- Closes the end of a hollow bar and stops cutting heads from sliding off the track on its front.
- Datum: the bar's lower front corner at its end face; forward and up are positive.
- Bar: 100 deep (0 to -100) and 120 high, open at the end.
- Track: from 12 to 22 forward and from -3.5 to 71.5 high, ending flush with the bar. Its end has two M5 threads, 12 deep, at 17 forward, 10 and 58 high.
- Head: its front wall passes from 22.3 to 50 forward.
- Load: a loose head of about 7 kg, pushed along by hand.
- Must come off to let heads on and off. Wet.
- 24 a year.

One flat plate can do both jobs. It covers the bar's open end and the track, and reaches 30 mm forward, so 7.7 mm of the head's front wall runs against it. A head therefore can't pass even when its clamp is loose, yet the cap stays clear of everything mounted further out.

That makes a plate of 130 x 123.5 mm, level with the bar's top and the track's lower edge. I take 6 mm 6061: stiff enough for a shove by hand, and bare aluminium stands the water. It is laser-cut, with two 5.5 mm holes drilled.

Both screws go into the track, because that is where a head pushes. The bar's end needs no threads at all, and two screws free the track.

The model, in CadQuery:

```python
"""Bar cap. Closes the bar and keeps the outer head on the track.

The origin lies in the middle of the plate's thickness, level with the bar's underside and 120 behind its front. Forward is -Y, up is +Z.
"""

import cadquery as cq


def pair(half, middle=0):
    return (middle - half, middle + half)


CLEAR = {3: 3.4, 4: 4.5, 5: 5.5, 6: 6.6, 8: 9, 10: 11, 12: 13.5, 16: 17.5, 20: 22}  # ISO 273 medium
SMALL_NUT = dict(d=25, body=48, long=55, pilot=40, holes=34, base=33)
LOW_AXIS = 42
PLATE_T = 20
BASE_BACK = -185
BASE_FRONT = BASE_BACK - PLATE_T
Z_SCREW_Y = BASE_FRONT - LOW_AXIS
SLIDE_BACK = Z_SCREW_Y - SMALL_NUT["base"]
SLIDE_FRONT, SLIDE_Z = SLIDE_BACK - PLATE_T, (1322, 2105)
SLIDE_AT = cq.Vector(0, SLIDE_BACK, SLIDE_Z[0])
BAR = (100, 120, 12, 15)
BAR_CAP_T = 6
BAR_FRONT, BAR_TOP = SLIDE_FRONT - BAR[0], SLIDE_Z[0] + BAR[1]
TRACK = (10, 75)
TRACK_SPACER = (12, 40)
TRACK_Z = 1356
BAR_CAP_SCREWS = pair(24)
TRACK_BACK = BAR_FRONT - TRACK_SPACER[0]
TRACK_FRONT = TRACK_BACK - TRACK[0]
TRACK_Y = TRACK_BACK - TRACK[0] / 2
TRACK_TOP = TRACK_Z + TRACK[1] / 2
CAP_FRONT = TRACK_FRONT - 8
CAP_BOTTOM = TRACK_TOP - TRACK[1]

# Features are given in the machine's coordinates, but with x from the plate's middle; the piece's origin lies at SLIDE_AT.
cap = (
    cq.Workplane("YZ", origin=(-BAR_CAP_T / 2, 0, 0))
    .moveTo(CAP_FRONT, CAP_BOTTOM)
    .rect(SLIDE_FRONT - CAP_FRONT, BAR_TOP - CAP_BOTTOM, centered=False)
    .extrude(BAR_CAP_T)
    .faces(">X")
    .workplane(origin=(0, 0, 0))
    .pushPoints([(TRACK_Y, TRACK_Z + z) for z in BAR_CAP_SCREWS])
    .hole(CLEAR[5])
    .translate(-SLIDE_AT)
)

result = cap
```
